A robot's arm swings forward on one drive and sideways on a second, and this piece links the two. Take the first drive's output face as datum: z outward from the body, y to the back when the arm hangs.

1. First drive: 30 mm pilot, twelve M6 threads on a 56 mm circle, the first on x.
2. Second drive: its axis lies along y at z = 79. Its output faces back at y = 38, with a 20 mm pilot and six M5 threads on a 36 mm circle, the first on z. Its body is 92 mm across and lies in front of y = 33.
3. The arm weighs 9 kg and carries 12.5 kg. Held straight forward it puts 120 N m about the first drive's axis, whose motor can reach 233 N m.
4. A rear cover is held by two M4 screws from behind, at x = ±15, z = 22.
5. The sideways drive must be free to turn from -10 to 130 degrees.

Make 200 a year, the same for left and right.

The second drive faces backward, so a single ear behind it is enough. A second ear in front would block that drive's plugs and the arm's fitting. The piece becomes an L: a 10 mm plate on the first drive and an ear 9 mm thick and 52 mm wide, rounded about the second axis.

With one ear, the loads to watch are twist and bending across its thickness. An arm held forward puts 120 N m through the 9 × 52 mm section, about 95 MPa in shear. The motor's peak of 233 N m gives about 185. Swung from there out to the side, the arm bends the ear across its 9 mm instead: 120 N m, and 211 N of weight at 69 mm, make 135 N m at its foot, about 190 MPa in tension. That is less than half the yield of 7075-T6, so the motor's peak in twist decides. That calls for 7075, milled from the block so that the two output seats stand square to each other, then anodised.

Both seats have a pilot bore, and their screw heads are sunk, 3 mm in the plate and 2 mm in the ear. On the plate I use the six M6 places nearest the middle, within the 52 mm width. The inside corner has a 4.2 mm radius, which just clears those heads. The cover's M4 threads go through the ear.

CAD program (OpenSCAD, mm):

```openscad
// Shoulder yoke. On the shoulder pitch unit's output; z points outward, y to the back.

$fn = 96;

SHOULDER_X = 197;
SHOULDER_FACE = 118;  // output face of the shoulder pitch unit, from the middle
ROLL_FACE = 38;  // output face of the shoulder roll unit, behind the shoulder centre
LEAD_IN = 0.5;

// Screw sizes: [clearance hole, cap head], ISO 4762
M5 = [5.5, 8.5];
M6 = [6.6, 10];

// Outputs of the two units
HEAVY_PILOT = 30;
HEAVY_PCD = 56;
HEAVY_BOLTS = [60, 90, 120, 240, 270, 300];  // the six of its twelve that lie nearest the middle across x
LARGE_PILOT = 20;
LARGE_PCD = 36;
LARGE_BOLTS = [0, 60, 120, 180, 240, 300];

REACH = SHOULDER_X - SHOULDER_FACE;
EAR = 9;
YOKE_FRONT = -36;
BASE = 10;  // thickness of the foot
HALF = 26;  // half the width
eps = 0.01;

// Foot and ear from the side: y, z
module side_profile() {
    top = REACH + HALF + 1;
    back = ROLL_FACE + EAR;
    difference() {
        hull() {
            translate([YOKE_FRONT, 0]) square([1, top]);
            translate([back - 10, 10]) circle(r = 10);
            translate([back - 1, top - 1]) square(1);
        }
        hull() {
            translate([YOKE_FRONT - 1, BASE]) square([1, top + 1 - BASE]);
            translate([ROLL_FACE - 4.2, BASE + 4.2]) circle(r = 4.2);
            translate([ROLL_FACE - 1, top]) square(1);
        }
    }
}

// Round top of the ear: x, z
module back_profile() {
    hull() {
        translate([-HALF, 0]) square([2 * HALF, 1]);
        translate([0, REACH]) circle(r = HALF);
    }
}

// Rounded front of the foot: x, y
module plan_profile() {
    hull() {
        for (s = [-1, 1])
            translate([s * (HALF - 20), YOKE_FRONT + 20]) circle(r = 20);
        translate([-HALF, 59]) square([2 * HALF, 1]);
    }
}

// Pilot bore and screw holes of a link on a unit's output
module output_seat(pilot, pcd, bolts, screw, thickness, sunk) {
    bore = pilot + 0.1;
    translate([0, 0, -eps])
        cylinder(d = bore, h = thickness + 2 * eps);
    translate([0, 0, -eps])
        cylinder(r1 = bore / 2 + LEAD_IN + eps, r2 = bore / 2 - eps, h = LEAD_IN + 2 * eps);
    for (a = bolts)
        rotate([0, 0, a]) translate([pcd / 2, 0, 0]) {
            translate([0, 0, -eps])
                cylinder(d = screw[0], h = thickness + 2 * eps);
            translate([0, 0, thickness - sunk])
                cylinder(d = screw[1] + 1, h = sunk + eps);
        }
}

module fork() {
    difference() {
        intersection() {
            translate([-HALF, 0, 0]) rotate([90, 0, 90])
                linear_extrude(height = 2 * HALF) side_profile();
            translate([0, 60, 0]) rotate([90, 0, 0])
                linear_extrude(height = 100) back_profile();
            translate([0, 0, -1])
                linear_extrude(height = 121) plan_profile();
        }

        output_seat(HEAVY_PILOT, HEAVY_PCD, HEAVY_BOLTS, M6, BASE, 3);

        translate([0, 0, REACH]) rotate([0, -90, 0])
            translate([0, ROLL_FACE, 0]) rotate([-90, 0, 0])
                output_seat(LARGE_PILOT, LARGE_PCD, LARGE_BOLTS, M5, EAR, 2);

        // Tapped holes, M4
        for (s = [1, -1])
            translate([s * 15, ROLL_FACE - eps, 22]) rotate([-90, 0, 0])
                cylinder(d = 4, h = EAR + 2 * eps);
    }
}

fork();
```
